Please design the upper body of a 24 g folding quadcopter. It covers the electronics and holds the tops of four arms. Datum: floor under the middle, nose to −y.

- Lower body: joint at z 14. Bosses on the pivots (±16.5, ±16.5) end at z 12.2; 1.4 × 6 screws come up through them, heads at z 11.2. Pegs Ø1.1 at (±11.7, ±6) reach z 15.4.
- Board: top at z 14; hold it down.
- Arms: hub Ø9.4, bore 3.1, top z 18.2; beam 5.2 wide from z 11. Each swings 111° anticlockwise from its diagonal; stop both ends.
- Motor leads Ø0.45 cross sills at z 15.28, 5.4 inboard of each pivot; pinch them.
- Charging socket: mouth x −14.5, 4.25 wide, 3.4 high; ears 7.25 × 1.8.
- Lens: axis z 14, Ø3, flange Ø3.9 from y −15.9 to −15.

Propellers sweep above z 23.5. A landing puts 5 N upward on an arm, 15.6 from its pivot. 150,000 yearly.

One moulding has to be cover, bearing and arm stop, so I mould it in ABS with everything drawn from the joint plane.

Each pivot gets a 10 mm disc at z 18.3, 0.1 mm above the arm. A 2.9 mm post runs down from it through the arm's bore and lands on the lower body's boss. The screw therefore clamps post to boss, with 5 mm in the post, and never pinches the arm. The landing moment is 5 × 15.6 = 78 N·mm; a wall over 60° of each disc's inner side ties it to the body and helps the post. That wall's face toward the electronics grows from radius 6.1 at the joint to 6.15 at z 16.8, just above the roof of the room inside, and narrows only above that. If it narrowed all the way up from the joint, it would lean about 1° the wrong way and catch the mould's core by 0.05 mm.

A low crescent stops the open arm and a lug the folded one. Pillars round the peg sockets press the board down. Lintels leave 0.35 mm for the 0.45 mm leads. Cheeks close over the socket's ears and in front of them, so unplugging does not load only the solder. Nothing stands behind the ears: the push of plugging in goes to the solder.

The faceted crown peaks at 22.4 mm, below the propellers. The tail's shallow recess is blind.

The part in build123d (millimetres):

```python
"""Canopy."""

import math
from build123d import *

ADD, CUT, KEEP = Mode.ADD, Mode.SUBTRACT, Mode.INTERSECT
DRAFT, BORE_DRAFT = 1.0, 0.6
PIVOT = 16.5
FOLD = 111
SKIN = 1  # the thinnest wall that ABS fills safely
SEAM_Z = 14
PEG_AT, PEG_D, PEG_TOP, PILLAR_D = (11.7, 6), 1.1, 15.4, 2.4  # pegs of the belly that locate board and canopy
PORT_X, PORT_W, CHEEK_W, CHEEK_Z = -15.3, 11.3, 9.4, 17.3  # the block round the charging socket
NOSE_Y, LENS_D, LENS_FLANGE_D, LENS_FLANGE_Y = -17.4, 3, 3.9, (-15.9, -15)
CROWN_Z, RIDGE_FALL, VALLEY_FALL = 22.4, 0.09, 0.135  # the crown's eight facets: its peak, and how far they fall for each mm of x
CANOPY = [
    (SEAM_Z, [(14.3, 0), (15.8, 11.5), (17, 17), (11.5, 15.2), (0, 15.2)]),
    (14.9, [(14.2, 0), (15.7, 11.4), (16.4, 16.4), (11.4, 15.1), (0, 15.1)]),
    (15.5, [(12.4, 0), (15.6, 11), (15.4, 15.4), (11, 15.05), (0, 12.6)]),
    (16.6, [(12, 0), (15.4, 10.4), (14.2, 14.2), (10.4, 15), (0, 12.1)]),
    (CROWN_Z + 0.1, [(7, 0), (8.7, 4.3), (7.3, 7.3), (4.3, 8.8), (0, 7.1)]),
]
CANOPY_ROOM = [
    (SEAM_Z, [(11.3, 0), (14.4, 10.6), (13.6, 13.6), (10.6, 14), (0, 11.4)]),
    (16.1, [(11, 0), (14.2, 10), (12.9, 12.9), (10, 13.8), (0, 11.1)]),
    (20.3, [(7.4, 0), (9.5, 5.5), (8.3, 8.3), (5.5, 9.4), (0, 7.5)]),
]
TAIL_W, TAIL_Y, TAIL_Z = 20, 15.8, 17
CARD_W, CARD_DEPTH = 11.6, 0.5  # blind: this version has a headlight in its nose, and neither camera nor card
DISC_D, DISC_TOP, RIM = 10, 19.6, 0.6
ARM_W = 5.2
ARM_HIGH = 18.2
END_PLAY = 0.1
GUARD_D, GUARD_TOP, GUARD_FROM = 12.6, 15, -155  # the crescent that stops the open arm
COLLAR_ARC = (150, 210)  # the wall between knuckle and body
POST_D = 2.9
SPIGOT_TOP = 12.2
LEAD_IN = 0.3
WIRE_D = 0.45
WIRE_PINCH = 0.1
WIRE_Z = 15.45
DOORWAY_W = 2.4
PIVOT_SCREW, PIVOT_SEAT = (1.4, 6), 11.2
SOCKET_X = -14.5
SOCKET_W = 4.25
SOCKET_EAR_W = 7.25
SOCKET_EAR_H = 1.8


def lean(height, degrees=DRAFT):
    """How far a drafted wall leans over this height."""
    return abs(height) * math.tan(math.radians(degrees))


def both_sides(half):
    """The whole outline from its right half."""
    return half + [(-x, y) for x, y in reversed(half) if x]


def all_round(quarter):
    """The whole outline from its first quarter."""
    return both_sides([(x, -y) for x, y in reversed(quarter) if y] + quarter)


def four(x, y):
    return [(x, y), (-x, y), (-x, -y), (x, -y)]


def inset(points, by):
    """An anticlockwise outline moved inward, with sharp corners."""
    corners = [Vector(*p) for p in points]
    moved = []
    for before, here, after in zip(corners[-1:] + corners[:-1], corners, corners[1:] + corners[:1]):
        a, b = (Vector(0, 0, 1).cross(way).normalized() for way in (here - before, after - here))
        moved.append(tuple(here + (a + b) * (by / (1 + a.dot(b))))[:2])
    return moved


def plan(points, z, r=0):
    with BuildSketch(Plane.XY.offset(z)) as sketch:
        Polygon(*points, align=None)
        if r:
            fillet(sketch.vertices(), r)
    return sketch.sketch


def rounds(spots, z, d):
    with BuildSketch(Plane.XY.offset(z)) as sketch:
        with Locations(*spots):
            Circle(d / 2)
    return sketch.sketch


def oblongs(spots, z, w, l, r=0):
    with BuildSketch(Plane.XY.offset(z)) as sketch:
        with Locations(*spots):
            RectangleRounded(w, l, r) if r else Rectangle(w, l)
    return sketch.sketch


def section(points, plane=Plane.XZ):
    with BuildSketch(plane) as sketch:
        Polygon(*points, align=None)
    return sketch.sketch


def pull(sketch, to_z, draft=0.0, mode=ADD):
    """Extrudes a level sketch up or down to a height, narrowing by the draft."""
    z = sketch.vertices()[0].Z
    upward = extrude(sketch, abs(to_z - z), taper=draft, mode=Mode.PRIVATE)
    add(upward if to_z > z else upward.mirror(Plane.XY.offset(z)), mode=mode)


def tapered(points, from_z, to_z, draft=DRAFT, mode=ADD):
    """The same for an outline with sharp corners."""
    return loft([plan(points, from_z), plan(inset(points, lean(to_z - from_z, draft)), to_z)], ruled=True, mode=mode)


def swept(points, start, end, place=Location(), mode=ADD):
    """A section in (radius, height) turned from one angle to another about the upright axis of a place."""
    return revolve(place * Rot(0, 0, start) * section(points), Axis(place.position, (0, 0, 1)), end - start, mode=mode)


def mouth(spots, z, d, way):
    """A lead-in at the mouths of bores that run up (1) or down (-1) from a height."""
    pull(rounds(spots, z, d + 2 * LEAD_IN), z + way * (LEAD_IN + 0.05), 45, CUT)


def ring(r0, r1, z0, z1):
    return [(r0, z0), (r1, z0), (r1, z1), (r0, z1)]


PIVOTS = four(PIVOT, PIVOT)
CORNERS = [Pos(*at) * Rot(0, 0, 45 + 90 * k) for k, at in enumerate(PIVOTS)]


def arm_room(d, to_z, mode=CUT):
    """What each knuckle and its arm sweep, from the seam up or down: its two ends are the stops."""
    half, reach = ARM_W / 2 + lean(to_z - SEAM_Z, BORE_DRAFT), 10
    swing = [(0, -half), (reach, -half), (reach, reach), *(tuple(Vector(x, half).rotate(Axis.Z, FOLD))[:2] for x in (reach, 0))]
    pull(rounds(PIVOTS, SEAM_Z, d), to_z, BORE_DRAFT, mode)
    for corner in CORNERS:
        tapered([tuple((corner * Pos(*p)).position)[:2] for p in swing], SEAM_Z, to_z, BORE_DRAFT, mode)


def nose(side):
    """The upper or lower half of the lens barrel."""
    barrel = [(0, -14.6), (2.9, -14.6), (2.9, NOSE_Y + 0.9), (2.4, NOSE_Y + 0.9), (2.4, NOSE_Y), (0, NOSE_Y)]
    revolve(plan(barrel[::-1], SEAM_Z), Axis((0, 0, SEAM_Z), (0, -side, 0)), 180)


def lens_seat():
    r, flange = LENS_D / 2 + 0.05, LENS_FLANGE_D / 2 + 0.05
    front, back = LENS_FLANGE_Y[0] - 0.05, LENS_FLANGE_Y[1] + 0.05
    seat = [(0, NOSE_Y - 1), (r, NOSE_Y - 1), (r, front), (flange, front), (flange, back), (r, back), (r, -10.5), (0, -10.5)]
    revolve(plan(seat, SEAM_Z), Axis((0, 0, SEAM_Z), (0, 1, 0)), mode=CUT)


DOORWAYS = [corner * Pos(-5.55, 0) for corner in CORNERS]
WIRE_SILL = WIRE_Z - (WIRE_D - WIRE_PINCH) / 2


def crown(peak, mode):
    """The star of eight facets, and all that lies under it."""
    valley, ridge = peak / VALLEY_FALL, peak / RIDGE_FALL
    loft([plan(all_round([(valley, 0), (ridge, ridge), (0, valley)]), 0), Vertex(0, 0, peak)], ruled=True, mode=mode)


def canopy_room(grow, mode):
    """The canopy's inside, with the hollow of the tail ledge and the pocket over the socket's ears, or what lies this far round them."""
    rows = [plan(inset(all_round(quarter), -grow), z + grow * (z > SEAM_Z)) for z, quarter in CANOPY_ROOM]
    loft(rows, ruled=True, mode=mode)
    loft([rows[-1], Vertex(0, 0, CROWN_Z - SKIN - 0.2 + grow)], ruled=True, mode=mode)
    pull(oblongs([(0, 12.3)], SEAM_Z, CARD_W + 2 + 2 * grow, 4 + 2 * grow), TAIL_Z - SKIN + grow, DRAFT, mode)
    pull(oblongs([(SOCKET_X + 2.55, 0)], SEAM_Z, 4.5 + 2 * grow, SOCKET_EAR_W + 1.1 + 2 * grow), SEAM_Z + SOCKET_EAR_H + 0.05 + grow, DRAFT, mode)


disc_low = ARM_HIGH + END_PLAY
with BuildPart() as canopy:
    loft([plan(all_round(quarter), z) for z, quarter in CANOPY], ruled=True)
    crown(CROWN_Z, KEEP)
    # nose, tail ledge and the cheeks that hold the charging socket down and in by its ears
    pull(oblongs([(0, -12.7)], SEAM_Z, 7.2, 5.2, 0.4), 17.7, 2)
    nose(1)
    tapered([(-TAIL_W / 2 + 2, 10), (TAIL_W / 2 - 2, 10), (TAIL_W / 2, TAIL_Y), (-TAIL_W / 2, TAIL_Y)], SEAM_Z, TAIL_Z, 3)
    loft([oblongs([(PORT_X + 2.5, 0)], SEAM_Z, 5, PORT_W), oblongs([(PORT_X + 2.5, 0)], CHEEK_Z, 4.8, CHEEK_W)], ruled=True)
    for corner in CORNERS:
        swept([(3, SEAM_Z), (GUARD_D / 2, SEAM_Z), (GUARD_D / 2 - 0.1, GUARD_TOP), (3, GUARD_TOP)], GUARD_FROM, -15, corner)
    with BuildPart(mode=CUT):
        canopy_room(0, ADD)
        pull(rounds(four(*PEG_AT), CROWN_Z, PILLAR_D + 1), SEAM_Z, DRAFT, CUT)  # pillars that hold the board down
    for corner in CORNERS:  # the collars that carry the discs, and a lug that stops the folded arm
        # each collar widens as far as the room's roof, so that the core draws, and narrows above it
        swept([(3, SEAM_Z), (6.1, SEAM_Z), (6.15, 16.8), (6.05, DISC_TOP - 0.25), (3, DISC_TOP - 0.25)], *COLLAR_ARC, corner)
        swept(ring(3, 6.1, SEAM_Z, GUARD_TOP + 0.6), FOLD + 15, COLLAR_ARC[0] + 2, corner)
    arm_room(DISC_D + 0.15, disc_low)
    # pivot discs with their posts
    pull(rounds(PIVOTS, disc_low, DISC_D), DISC_TOP, DRAFT)
    pull(rounds(PIVOTS, DISC_TOP, DISC_D - 2 * RIM), DISC_TOP - 0.35, 10, CUT)
    pull(rounds(PIVOTS, disc_low, POST_D), SPIGOT_TOP + LEAD_IN, BORE_DRAFT)
    pull(rounds(PIVOTS, SPIGOT_TOP + LEAD_IN, POST_D - 2 * lean(disc_low - SPIGOT_TOP - LEAD_IN, BORE_DRAFT)), SPIGOT_TOP, 30)
    pull(rounds(PIVOTS, SPIGOT_TOP, 0.8 * PIVOT_SCREW[0]), PIVOT_SEAT + PIVOT_SCREW[1] + 0.2, 0, CUT)
    # sockets for the belly's pegs, and doorways whose lintels pinch the motors' leads on its tongues
    pull(rounds(four(*PEG_AT), SEAM_Z, PEG_D + 0.1), PEG_TOP + 1.5, 0, CUT)
    mouth(four(*PEG_AT), SEAM_Z, PEG_D + 0.1, 1)
    pull(oblongs(DOORWAYS, SEAM_Z, 1.8, DOORWAY_W + 0.2), WIRE_SILL + WIRE_D - WIRE_PINCH, 4, CUT)
    # openings: lens and socket, and the blind card slot
    lens_seat()
    pull(oblongs([(PORT_X + 2.1, 0)], CROWN_Z, 6.2, SOCKET_W + 0.45), SEAM_Z, BORE_DRAFT, CUT)
    pull(oblongs([(0, TAIL_Y)], SEAM_Z, CARD_W, 2 * CARD_DEPTH), SEAM_Z + 1.1, 0, CUT)

result = canopy.part
```
